- Holds a 30:1 worm gear for a miniature conveyor and carries its motor.
- Datum: output axis at the rear mounting plane; x sideways, z up, depth forward.
- Output bearing 8 x 19 x 6: depth 23.5 to 29.5. It locates the shaft, which is pushed in from behind with its wheel.
- Wheel: 19.5 mm diameter, teeth centred at depth 14.
- Rear cover: spigot 21.97 mm, reaching to depth 5.
- Worm: vertical, at x 12.5, depth 14; 8.2 mm diameter, entered from below. Its thrust bearing, 5 x 13 x 4, spans z -12 to -8, with a 13 mm bore snap ring under it.
- Motor flange: seats at z 14; spigot 18.97 x 6.2 mm on the worm axis, with a 9.2 mm nose below it down to z 6.2, clocked by a 2 mm dowel 7.3 mm out, at 30° from x toward the rear. An M2.5 x 8 countersunk screw, from the front at x 12.5, z 10, threads into the spigot and holds it.
- Mounting plate: M3 screws at (-10, 10), (22, 10), (22, -10).
- Worst load: 156 N along the worm, in a belt jam.
- Greased inside, warmed by the motor; 200 a year.

Both gear axes have to stay 12.5 mm apart, so one block of 6061-T6, 40 x 28 x 28 mm, holds every seat except those in the cover and the flange. It is milled from solid, since 200 a year don't pay for a casting tool.

From behind, bores of 22, 20.5 and 17 mm step down, so shaft and wheel go in together. The 17 mm bore leaves a 1.5 mm shoulder behind the front bearing. That seat is 19.02 mm, for retaining compound: a 0.01 mm press fit on a 19 mm steel ring would be gone after about 46 °C of warming.

The thrust bearing is pressed into 12.99 mm from below. Upward thrust goes into the shoulder round the 11 mm worm chamber, downward thrust into the snap ring's groove.

The flange's seat is 19 mm across and 6.4 mm deep. A 6 mm window in its floor removes a sliver that would otherwise hang over the mesh. The M2.5 threads in the front and end faces carry nothing here.

The part in CadQuery (millimetres):

```python
"""Housing. Origin on the output axis in the back face."""

import math
import cadquery as cq

EDGE = 0.3  # broken edges and lead-ins
PITCHES = {2: 0.4, 2.5: 0.45, 3: 0.5, 4: 0.7, 5: 0.8}  # metric coarse threads
DRILL_POINT = 0.3  # height of a drill's point, in diameters
OUTPUT_BEARING = (8, 19, 6)  # 698
IDLER_BEARING = (5, 13, 4)  # 695
THRUST_BEARING = IDLER_BEARING  # sealed 695 below the worm, which takes its thrust both ways and keeps the grease in
BORE_TIGHT = 0.01
BOND_PLAY = 0.02  # round seats that retaining compound fills
THRUST_SEAT_D = THRUST_BEARING[1] - BORE_TIGHT
OUTPUT_SEAT_D = OUTPUT_BEARING[1] + BOND_PLAY  # the front bearing is bonded in, and so holds the wheel's thrust in a warm housing too
FLANGE_DOWEL = (2, 6, 3.5)
DOWEL_PILOT, DOWEL_AIR = 0.2, 0.5  # each hole is drilled this much smaller, and this much deeper, than it is reamed
LOCK_HOLE = 2.9
BOX_X, BOX_W, BOX_H = (-14, 26), 28, 28
FACE_M, FACE_DEPTH = 2.5, 5
FRONT_HOLES = [(-10, 10), (10, -10)]  # x, z
END_HOLES = [(-4, -10), (-24, -10), (-14, 10)]  # y, z
BOX_M = 3
BOX_DEPTH = 6.5
BOX_SCREWS = [(-10, 10), (22, 10), (22, -10)]  # from behind the mounting plate
BEARING_PROUD = 1.5
SHOULDER_D, SHOULDER_L = 17, 1.5  # behind the front bearing's outer ring
WHEEL_ROOM_D = 20.5
COVER_D = 22
COVER_IN_BOX = 5
MODULE = 0.6
WHEEL_TEETH = 30
WORM_PD = 7
WHEEL_PD = MODULE * WHEEL_TEETH
WORM_X, WORM_Y = (WHEEL_PD + WORM_PD) / 2, -BOX_W / 2
WORM_SEATS = (-8, 6.2)
WORM_FLOOR = WORM_SEATS[0] - THRUST_BEARING[2]  # lower face of the thrust bearing, where the snap ring bears
RING_GROOVE_D = 13.6
RING_GROOVE_W = 1.1
CHAMBER_D = 11
WINDOW_D, WINDOW_DEPTH = 6, 1.5  # opens the floor of the flange's seat where both chambers meet it, so that no sliver hangs over the mesh
WHEEL_FACE = 3.6
FRONT_BEARING_Y = -BOX_W - BEARING_PROUD
WHEEL_Y = (FRONT_BEARING_Y + OUTPUT_BEARING[2], WORM_Y + WHEEL_FACE / 2)
SPIGOT_D = 19
SPIGOT_L = 6.2
FLANGE_DOWEL_R, FLANGE_DOWEL_ANGLE = 7.3, 30  # brings the spigot's thread to the housing's hole
PIN_HEAD = 4.7
PIN_RIM = 0.2
PIN_DROP = 4


def polar(r, angle):
    return (r * math.cos(math.radians(angle)), r * math.sin(math.radians(angle)))


def facing(origin, way):
    """The place of a hole or screw whose mouth or head looks that way."""
    return cq.Location(cq.Plane(origin=origin, normal=way))


def turned(outside):
    """A round piece about Z from its (diameter, z) outline."""
    points = [(0, outside[0][1]), *((d / 2, z) for d, z in outside), (0, outside[-1][1])]
    return cq.Workplane("XZ").polyline(points).close().revolve(360, (0, 0, 0), (0, 1, 0))


def plain(d, z0, z1):
    return [(d, z0), (d, z1)]


def core(m):
    return m - PITCHES[m]


def drilled_depth(m, depth):
    return depth + 3 * PITCHES[m]


def tapped(m, depth):
    """What a chamfered, tapped hole takes away below z = 0."""
    mouth = [(m + 0.5, 0), (m, -0.25), (m, -depth)]
    floor = drilled_depth(m, depth)
    return turned([*mouth, (core(m), -depth), (core(m), -floor), (0.01, -floor - DRILL_POINT * core(m))])


def seat(d, depth, lead_in=EDGE):
    """What a bore with a lead-in takes away below z = 0."""
    return turned([(d + 2 * lead_in, 0), (d, -lead_in), (d, -depth)])


def dowel_hole(d, depth):
    """What a blind, reamed hole for a dowel takes away below z = 0."""
    return turned([(d + 2 * EDGE, 0), *plain(d, -EDGE, -depth), *plain(d - DOWEL_PILOT, -depth, -depth - DOWEL_AIR)])


FRONT = (0, -1, 0)
BACK = (0, 1, 0)
DOWN = (0, 0, -1)
LEFT = (-1, 0, 0)
PIN_Z = BOX_H / 2 - PIN_DROP
PIN_HOLE, PIN_SINK_D = LOCK_HOLE, PIN_HEAD + 2 * PIN_RIM
SPIGOT_BORE_L = SPIGOT_L + 0.2
SPIGOT_FLOOR = BOX_H / 2 - SPIGOT_BORE_L
FLANGE_DOWEL_AT = polar(FLANGE_DOWEL_R, FLANGE_DOWEL_ANGLE)

housing = (
    cq.Workplane("XY")
    .box(BOX_X[1] - BOX_X[0], BOX_W, BOX_H, centered=(False, False, True))
    .translate((BOX_X[0], -BOX_W, 0))
    .edges()
    .chamfer(0.2)
)

# output axis
housing = (
    housing.cut(seat(OUTPUT_SEAT_D, OUTPUT_BEARING[2] - BEARING_PROUD, 0.4).val().moved(facing((0, -BOX_W, 0), FRONT)))
    .cut(seat(COVER_D, COVER_IN_BOX).val().moved(facing((0, 0, 0), BACK)))
    .cut(cq.Workplane("XZ").circle(WHEEL_ROOM_D / 2).extrude(-WHEEL_Y[0] - SHOULDER_L))
    .cut(cq.Workplane("XZ").circle(SHOULDER_D / 2).extrude(BOX_W))
)

# worm axis
worm_axis = cq.Workplane("XY", origin=(WORM_X, WORM_Y, 0))
housing = (
    housing.cut(seat(SPIGOT_D, SPIGOT_BORE_L).translate((WORM_X, WORM_Y, BOX_H / 2)))
    .cut(worm_axis.circle(CHAMBER_D / 2).extrude(BOX_H / 2, both=True))
    .cut(
        cq.Workplane("XY", origin=(WORM_X - CHAMBER_D / 2, WORM_Y, SPIGOT_FLOOR))
        .circle(WINDOW_D / 2)
        .extrude(-WINDOW_DEPTH)
    )
    .cut(
        dowel_hole(FLANGE_DOWEL[0], FLANGE_DOWEL[2]).translate(
            (WORM_X + FLANGE_DOWEL_AT[0], WORM_Y + FLANGE_DOWEL_AT[1], SPIGOT_FLOOR)
        )
    )
    .cut(seat(THRUST_SEAT_D, BOX_H / 2 + WORM_SEATS[0]).val().moved(facing((WORM_X, WORM_Y, -BOX_H / 2), DOWN)))
    .cut(
        cq.Workplane("XY", origin=(WORM_X, WORM_Y, WORM_FLOOR))
        .circle(RING_GROOVE_D / 2)
        .extrude(-RING_GROOVE_W)
    )
)

# screw holes
for place in [facing((x, -BOX_W, z), FRONT) for x, z in FRONT_HOLES] + [facing((BOX_X[0], y, z), LEFT) for y, z in END_HOLES]:
    housing = housing.cut(tapped(FACE_M, FACE_DEPTH).val().moved(place))
for x, z in BOX_SCREWS:
    housing = housing.cut(tapped(BOX_M, BOX_DEPTH).val().moved(facing((x, 0, z), BACK)))

# lock pin
housing = housing.cut(
    seat(PIN_HOLE, BOX_W / 2, (PIN_SINK_D - PIN_HOLE) / 2).val().moved(facing((WORM_X, -BOX_W, PIN_Z), FRONT))
)

result = housing
```
